- Needed: the shaft of a small brushless wheel motor, 400 a year.
- All positions run from the front face of the front bearing.
- Two bearings, 8 × 16 × 5, at 0 to 5 and at 29.8 to 34.8.
- A magnet rotor with an 18 mm bore, bonded on, at 8 to 24. It must stop against something at its front.
- In the front end, the 5 mm stub of a sun gear, pressed in 10 mm deep.
- A brake disc with an 8 mm bore and one flat, 3.5 mm from the axis, at 36.5 to 44. It slides a little as the brake opens.
- At the rear end, a 4 × 2 mm magnet for an encoder whose face lies at 53. Its field must reach the encoder undisturbed.
- Torque 0.7 N m, 1.6 peak; brake 0.6 N m; speed up to 2,800 rpm.
- Closed housing, warm and dry.

The encoder magnet decides the material. It sits in a pocket in the shaft's end, and ordinary steel around it would short its field. Austenitic 304 doesn't, and it is strong enough: at the front, where the 5 mm hole leaves a wall of 1.5 mm, the peak torque gives 1,600 / 85 = 19 MPa of shear.

The shaft is turned from bar. A 22 mm collar, 2 mm wide, is the stop for the rotor. Its seat is 17.94 mm, which leaves a thin gap for retaining compound. The diameter drops to 10 and then to 8 mm on either side, so the shoulders place both bearings.

The sun gear's hole is 11 mm deep, 1 mm more than its stub. The rear end stops at 52, which leaves 1 mm to the encoder. One milled flat, half a millimetre deep, runs from 36 to the end, so that the brake disc slides on from behind and can move.

The model, in CadQuery:

```python
"""Rotor shaft."""

import cadquery as cq

MOTOR_BACK = 49
ROTOR_SEAT = 18
STACK = (21, 37)
ROTOR_SHAFT = [(13, 8), (18, 10), (STACK[0] - 2, 22), (STACK[0], ROTOR_SEAT - 0.06), (STACK[1], 10), (42.8, 8), (65, 0)]
SUN_STUB = 5
ROTOR_HOLES = [(ROTOR_SHAFT[0][0], SUN_STUB), (24, 0), (ROTOR_SHAFT[-1][0] - 2, 4.1)]  # for the sun gear and the magnet
BRAKE_FLAT = 3.5


def stepped(steps, edge):
    """A round piece from its steps (z, diameter); its outer corners are chamfered."""
    piece = cq.Workplane("XY")
    for (start, d), (stop, _) in zip(steps, steps[1:]):
        piece = piece.union(cq.Workplane("XY", origin=(0, 0, start)).circle(d / 2).extrude(stop - start))
    rims = [face.outerWire() for face in piece.faces("|Z").vals()]
    return piece.newObject(rims).edges().chamfer(edge)


def make_rotor_shaft():
    """Austenitic, so that it doesn't short the magnet in its end. The front bearing's front face lies at z = 13, and z runs to the rear."""
    edge = 0.3
    front, rear = ROTOR_SHAFT[0][0], ROTOR_SHAFT[-1][0]
    (_, sun_bore), (sun_end, _), (magnet_start, magnet_bore) = ROTOR_HOLES
    bore_rim = cq.selectors.RadiusNthSelector(0)

    shaft = stepped(ROTOR_SHAFT, edge)
    shaft = shaft.faces("<Z").workplane(origin=(0, 0, front)).hole(sun_bore, sun_end - front)
    shaft = shaft.faces("<Z").edges(bore_rim).chamfer(edge)
    shaft = shaft.faces(">Z").workplane(origin=(0, 0, rear)).hole(magnet_bore, rear - magnet_start)
    shaft = shaft.faces(">Z").edges(bore_rim).chamfer(edge)

    flat = cq.Workplane("XY", origin=(BRAKE_FLAT, 0, MOTOR_BACK)).box(
        5 - BRAKE_FLAT, 8, rear - MOTOR_BACK, centered=(False, True, False)
    )
    return shaft.cut(flat)


result = make_rotor_shaft()
```
